A monitor's tilting head turns on a 36 mm ball, made as two halves that meet on a plane through its centre. This is the half toward the arm. All distances run from that plane.

The arm's zinc stem enters from behind. Down to 8 mm it is a round cone, 16.0 mm across there and widening 0.7 degrees a side away from the centre. From 8 mm inward it is a square of 12.5 mm with 3 mm corners, narrowing 2 degrees a side. A screw through the other half draws both halves onto the stem.

A painted steel ring presses on the ball's back with 975 N, outside a 25.5 mm opening, and slides on it when the screen is tilted. The head holds 4.9 N·m by friction alone, for years and without play. Dry rooms, 50,000 a year.

Play at the stem would show as a nodding screen, so both seats are moulded 0.09 mm under the stem's size and are drawn tight on its tapers. The round well locates the half; the square below it, 8 mm long, takes the turning moment.

The material is PA6-GF30, which is stiff and creeps little for a plastic under the ring's steady 975 N. A solid half would sink and lose its round shape in the mould. It is therefore cored from the flat side to a 3 mm shell and a hub with about 2 mm round the well. Eight ribs of 1.6 mm tie the two together and carry the ring's pressure inward. The sliding surface stays an unbroken sphere outside the well. Hub and ribs have draft toward the flat side, and the well toward the back, so a plain two-part mould serves.

CAD program (CadQuery, mm):

```python
"""Rear ball half."""

import math
import cadquery as cq

WEAR = 0.5
BALL_R = 18
BALL_WALL = 3
BALL_RIB = 1.6
BALL_HUB_WALL = 2
BALL_FLOOR = 8
BALL_WEB = 3
STEM_D = 16
PEG, PEG_R, PEG_TAPER = 12.5, 3, 2  # the stem is a slim cone that ends in a tapered square; the ball halves are drawn tight on both
PEG_L = 2 * BALL_FLOOR - BALL_WEB - WEAR  # short of the front half's web, so that the screw clamps the ball
DRAFT, FINE_DRAFT, PRESS = 1, 0.7, 0.09  # PRESS: the interference of plastic pieces
SLOPE = math.tan(math.radians(DRAFT))


def peg(size, length):
    """The tapered square on the stem, from its root, with the ball's centre as origin."""
    square = cq.Sketch().rect(size, size, angle=45).vertices().fillet(PEG_R)
    return (
        cq.Workplane("XY", origin=(0, 0, -BALL_FLOOR))
        .placeSketch(square)
        .extrude(length, taper=PEG_TAPER)
    )


def ball_hollow(hub):
    """The cored inside of a ball half, between its shell, its hub and eight ribs."""
    inner = BALL_R - BALL_WALL
    # the angle above the equator at which the drafted hub meets the shell
    draft = math.radians(DRAFT)
    top = math.acos(hub * math.cos(draft) / inner) - draft
    hollow = (
        cq.Workplane("XZ")
        .moveTo(hub, 0)
        .lineTo(inner, 0)
        .threePointArc(
            (inner * math.cos(top / 2), inner * math.sin(top / 2)),
            (inner * math.cos(top), inner * math.sin(top)),
        )
        .close()
        .revolve(360, (0, 0, 0), (0, 1, 0))
    )
    root = BALL_RIB + inner * SLOPE
    rib = (
        cq.Workplane("XZ")
        .polyline([(-BALL_RIB / 2, 0), (BALL_RIB / 2, 0), (root / 2, inner), (-root / 2, inner)])
        .close()
        .extrude(BALL_R, both=True)
    )
    for turn in range(4):
        hollow = hollow.cut(rib.rotate((0, 0, 0), (0, 0, 1), 45 * turn))
    return hollow.rotate((0, 0, 0), (0, 0, 1), 22.5)


def ball_half(well):
    """A ribbed half ball with a round well in its pole."""
    bore = (
        cq.Workplane("XY", origin=(0, 0, BALL_FLOOR))
        .circle(well / 2)
        .extrude(BALL_R, taper=-FINE_DRAFT)
    )
    return (
        cq.Workplane("XY")
        .sphere(BALL_R, angle1=0, angle2=90)
        .cut(ball_hollow(well / 2 + BALL_HUB_WALL))
        .cut(bore)
    )


half = ball_half(STEM_D - PRESS).cut(
    peg(PEG - PRESS, PEG_L).rotate((0, 0, 0), (0, 1, 0), 180)
)

result = half
```
